- Ties together the four legs of a grill near the ground, and serves as a storage deck that carries 100 N.
- Datum: the ground, midway between the legs; x along the grill, y across.
- The legs lean inward by 12° going up, in the y direction only. Each has a flat inner face, 40 mm wide, centred at x = ±323.
- Each face has a threaded M6 insert at height 200 mm, y = ±240. Its head stands 0.6 mm proud.
- The drum's underside is 385 mm above the deck's intended height of about 215 mm. Fat and rain drip from it.
- The buyer screws it in from the inside.
- Outdoors. 20,000 a year.

A flat sheet would sag under 100 N and offer no face for the legs. Folding all four edges down cures both, and lets 0.9 mm DC01 do the work.

- **Long flanges:** 28 mm high and leaning by the legs' 12°, so that they lie flat on the inserts' heads. Upright flanges would touch along one edge and twist as the screws are tightened. A 10 mm lip turned inward stiffens their lower edge.
- **End flanges:** also 28 mm, at x = ±339, just within the legs' outer edges.
- **Screw holes:** four of 7 mm for M6, at the inserts.
- **Deck:** 294 holes of 10 mm at 32 mm pitch let rain through. The 22 mm of metal between them keeps the sheet stiff.

Long and end flanges stop short of each other at the corners, so each folds freely. The sheet is perforated and blanked in one stroke. The lips and ends are folded first, then the long flanges, which would otherwise be in the way. Powder coating covers it afterwards.

The part in FreeCAD (millimetres):

```python
"""Bottom panel. Its long flanges lie on the rivet nuts of the splayed legs."""

import math
import FreeCAD as App
import Part
from FreeCAD import Vector

G20 = 0.91
M6_HOLE = 7
RIVET_NUT_HEAD = 0.6
LEG_X = 323
LEG_FOOT_Y = 282.5
SPLAY = 12
FLOOR_Z, FLOOR_X, FLOOR_H, FLOOR_LIP, FLOOR_SCREW_Z = 214, 339, 28, 10, 200
FLOOR_HOLES, FLOOR_PITCH, FLOOR_HOLE = (21, 14), 32, 10
SIDES = (-1, 1)
slope = math.radians(SPLAY)


def flange_y(z, offset=0):
    """Where the long flange is at height z, at an offset outward from the middle of the sheet."""
    return LEG_FOOT_Y - z * math.tan(slope) - (RIVET_NUT_HEAD + G20 / 2 - offset) / math.cos(slope)


top, low = FLOOR_Z - G20 / 2, FLOOR_Z - FLOOR_H
y_top, y_low = flange_y(top), flange_y(low)


def prism(points, length):
    """A closed outline, extruded along the vector length."""
    return Part.Face(Part.makePolygon(points + points[:1])).extrude(length)


def long_body(offset):
    """The body within the long flanges, top and lips, at an offset from the middle of the sheet."""
    z0, z1 = low - offset, top + offset
    y0, y1 = flange_y(z0, offset), flange_y(z1, offset)
    x = FLOOR_X - 3 * G20
    body = prism(
        [Vector(-x, -y0, z0), Vector(-x, y0, z0), Vector(-x, y1, z1), Vector(-x, -y1, z1)],
        Vector(2 * x, 0, 0),
    )
    edges = [e for e in body.Edges if abs(e.tangentAt(e.FirstParameter).x) > 0.99]
    return body.makeFillet(1.5 * G20 + offset, edges)


def end_body(x, z, radius):
    """The body within the end flanges and top."""
    y = y_top - 2 * G20
    body = Part.makeBox(2 * x, 2 * y, z - low, Vector(-x, -y, low))
    edges = [
        e
        for e in body.Edges
        if abs(e.tangentAt(e.FirstParameter).y) > 0.99 and e.CenterOfMass.z > z - 0.1
    ]
    return body.makeFillet(radius, edges)


# long flanges with their lips; the inside bend radius is one thickness
gap_y = y_low - FLOOR_LIP
lip_gap = Part.makeBox(2 * FLOOR_X, 2 * gap_y, 2 * G20, Vector(-FLOOR_X, -gap_y, low - G20))
long_sides = long_body(G20 / 2).cut(long_body(-G20 / 2)).cut(lip_gap)

# end flanges
ends = end_body(FLOOR_X, FLOOR_Z, 2 * G20).cut(end_body(FLOOR_X - G20, FLOOR_Z - G20, G20))

# screw holes, square to the splayed legs
screws = []
for side in SIDES:
    axis = Vector(0, side * math.cos(slope), math.sin(slope))
    y = side * (LEG_FOOT_Y - FLOOR_SCREW_Z * math.tan(slope))
    for s in SIDES:
        start = Vector(s * LEG_X, y, FLOOR_SCREW_Z) - axis * (4 * G20)
        screws.append(Part.makeCylinder(M6_HOLE / 2, 8 * G20, start, axis))

columns, rows = FLOOR_HOLES
grid = [
    Part.makeCylinder(
        FLOOR_HOLE / 2,
        3 * G20,
        Vector(
            (i - (columns - 1) / 2) * FLOOR_PITCH,
            (j - (rows - 1) / 2) * FLOOR_PITCH,
            FLOOR_Z - 2 * G20,
        ),
    )
    for i in range(columns)
    for j in range(rows)
]

result = long_sides.fuse(ends).removeSplitter().cut(screws + grid)
Part.show(result)
```
